The panel covers the keys on top of a classroom robot, across the joint between its hood and rear shell. Datum: middle of the wheel axle; x right, u forward, w up the body, mm.

- The hood's roof is at w 85.5. Its screw bosses face down at w 77.9: x ±33, u -9.5 and -17.5.
- The rear shell has two supports at x ±14, with tops at w 75.8, near u -53.
- The key board lies from w 77.9 to 79.5, with screw holes at x ±18.5, u -22 and -44.
- A rubber mat lies over the board. Its keys: one round, 12 across, at u -33; four arrows, 9.6 wide and 8.3 long (triangles of 13 x 10 with their corners rounded to R2), 20 to each side and 12 ahead and behind. A gauge bar, 14 x 2.6, is at u -10.5.
- Microphone and light sensor: x ±20.5, u -13.

Children press and lean on it all day. We build 5,000 a year.

Polycarbonate, because narrow bridges between the key openings take the knocks and the wall is only 1.6 mm. The panel is a shallow tray turned upside down, 57 mm wide in front and 54.4 mm at the rear, with R8 corners. It stands 0.3 mm over the hood's roof.

Two ears reach out under the hood to its four bosses, so no screw shows. The rear edge has no screws; the shell's supports lie 0.3 mm beneath it and take over when a hand leans there. Four bosses inside hold the key board and, with it, the mat. The key openings leave 0.3 mm round each key so that none binds, and two 1.6 mm holes serve microphone and light sensor. A two-plate mould, gated at an ear, keeps the gate's mark off the visible face; fine weld lines will still show there, where the plastic rejoins beyond the openings.

CAD program (CadQuery, mm):

```python
"""Key panel."""

import math
import cadquery as cq

SIDES = (1, -1)
DRAFT = 0.6
THIN = 1.8  # inner mouldings
PLAY = 0.3  # a side, where a chain of pieces or a cut edge sets the gap
PCB = 1.6
RIB_R = 0.5
FIT = 0.05
PC_PILOT_D = 1.9
PILOT_DEPTH = 5.7
CLEAR_D = 2.5
BOSS_D = 4.8
HANG = 77.9  # level of the bosses that carry the display and the keys
PANEL_SCREWS = [(side * 33, u) for side in SIDES for u in (-9.5, -17.5)]
PANEL_FRONT, PANEL_REAR, PANEL_HALVES, PANEL_R = -4.5, -53, (28.5, 27.2), 8
PANEL_TOP = 85.8
PANEL_WALL = 1.6
KEY_U, KEY_D, KEY_STEP_X, KEY_STEP_U, ARROW_W, ARROW_L = -33, 12, 20, 12, 13, 10
ARROWS = [(KEY_STEP_X, KEY_U, 0), (0, KEY_U + KEY_STEP_U, 90), (-KEY_STEP_X, KEY_U, 180), (0, KEY_U - KEY_STEP_U, 270)]
GAUGE_U, GAUGE_W, GAUGE_H = -10.5, 14, 2.6  # battery gauge
MIC_AT, LIGHT_SENSOR_AT = (20.5, -13), (-20.5, -13)
KEY_SCREWS = [(side * 18.5, u) for side in SIDES for u in (-22, -44)]


def slope(angle):
    return math.tan(math.radians(angle))


def boss(x, y, root, tip, d=BOSS_D, draft=DRAFT):
    """A round post of diameter d at its tip, which widens toward its root."""
    way = math.copysign(1, tip - root)
    length = abs(tip - root)
    return cq.Solid.makeCone(d / 2 + slope(draft) * length, d / 2, length, cq.Vector(x, y, root), cq.Vector(0, 0, way))


def pilot(x, y, mouth, way, depth=PILOT_DEPTH, d=PC_PILOT_D):
    """The hole for a thread-forming screw, with its lead-in."""
    lead_in = cq.Solid.makeCone(d / 2 + 0.35, d / 2 - 0.15, 0.5, cq.Vector(x, y, mouth - way * 0.1), cq.Vector(0, 0, way))
    return lead_in.fuse(boss(x, y, mouth, mouth + way * depth, d - slope(DRAFT) * depth))


def panel_outline(inset=0.0):
    """The key panel from above: a little narrower at its rear."""
    front, rear = (half - inset for half in PANEL_HALVES)
    points = [
        (front, PANEL_FRONT - inset),
        (-front, PANEL_FRONT - inset),
        (-rear, PANEL_REAR + inset),
        (rear, PANEL_REAR + inset),
        (front, PANEL_FRONT - inset),
    ]
    return cq.Sketch().polygon(points).vertices().fillet(PANEL_R - inset)


def key_cutters(w, height, grow):
    """Four arrow keys round a round one, and the bar of the battery gauge."""
    triangle = cq.Wire.makePolygon(
        [
            cq.Vector(-0.4 * ARROW_L, -ARROW_W / 2, 0),
            cq.Vector(0.6 * ARROW_L, 0, 0),
            cq.Vector(-0.4 * ARROW_L, ARROW_W / 2, 0),
        ],
        close=True,
    )
    outline = triangle.fillet2D(2, triangle.Vertices()).offset2D(grow)[0]
    arrow = cq.Solid.extrudeLinear(outline, [], cq.Vector(0, 0, height))
    cutters = cq.Workplane(origin=(0, KEY_U, w)).circle(KEY_D / 2 + grow).extrude(height)
    for x, u, turn in ARROWS:
        place = cq.Location(cq.Vector(x, u, w), cq.Vector(0, 0, 1), turn)
        cutters = cutters.union(cq.Workplane(obj=arrow.moved(place)))
    gauge = cq.Workplane(origin=(0, GAUGE_U, w)).slot2D(GAUGE_W + 2 * grow, GAUGE_H + 2 * grow).extrude(height)
    return cutters.union(gauge)


low, ceiling = HANG - THIN, PANEL_TOP - PANEL_WALL
panel = (
    cq.Workplane(origin=(0, 0, low))
    .placeSketch(panel_outline())
    .extrude(PANEL_TOP - low, taper=DRAFT)
    .faces(">Z")
    .edges()
    .fillet(0.5)
)

# ears under the hood
(x, front), (_, rear) = PANEL_SCREWS[:2]
for side in SIDES:
    ear = (
        cq.Workplane(origin=(side * (x - 5), (front + rear) / 2, low))
        .rect(16, front - rear + 6)
        .extrude(THIN)
        .edges("|Z")
        .fillet(2)
    )
    panel = panel.union(ear)
half = PANEL_HALVES[0]
panel = panel.edges(
    cq.selectors.BoxSelector((-half, rear - 4, HANG - FIT), (half, front + 4, HANG + FIT))
).fillet(PANEL_WALL / 2)

room = (
    cq.Workplane(origin=(0, 0, low))
    .placeSketch(panel_outline(PANEL_WALL))
    .extrude(ceiling - low, taper=DRAFT)
    .faces(">Z")
    .edges()
    .fillet(PANEL_WALL / 2)
)
panel = panel.cut(room)
panel = panel.cut(cq.Workplane(origin=(0, 0, low)).pushPoints(PANEL_SCREWS).circle(CLEAR_D / 2).extrude(THIN))

for x, u in KEY_SCREWS:
    panel = panel.union(cq.Workplane(obj=boss(x, u, ceiling + 0.5, HANG + PCB, BOSS_D - 0.4)))
# the roots of the four bosses
panel = panel.edges(
    cq.selectors.BoxSelector((-19.5, -45, ceiling - FIT), (19.5, -21, ceiling + FIT))
).fillet(RIB_R)
for x, u in KEY_SCREWS:
    panel = panel.cut(cq.Workplane(obj=pilot(x, u, HANG + PCB, 1, PILOT_DEPTH - 0.2, PC_PILOT_D)))

panel = panel.cut(key_cutters(ceiling, PANEL_WALL, PLAY))
panel = panel.cut(
    cq.Workplane(origin=(0, 0, ceiling)).pushPoints([MIC_AT, LIGHT_SENSOR_AT]).circle(1.6 / 2).extrude(PANEL_WALL)
)

result = panel
```
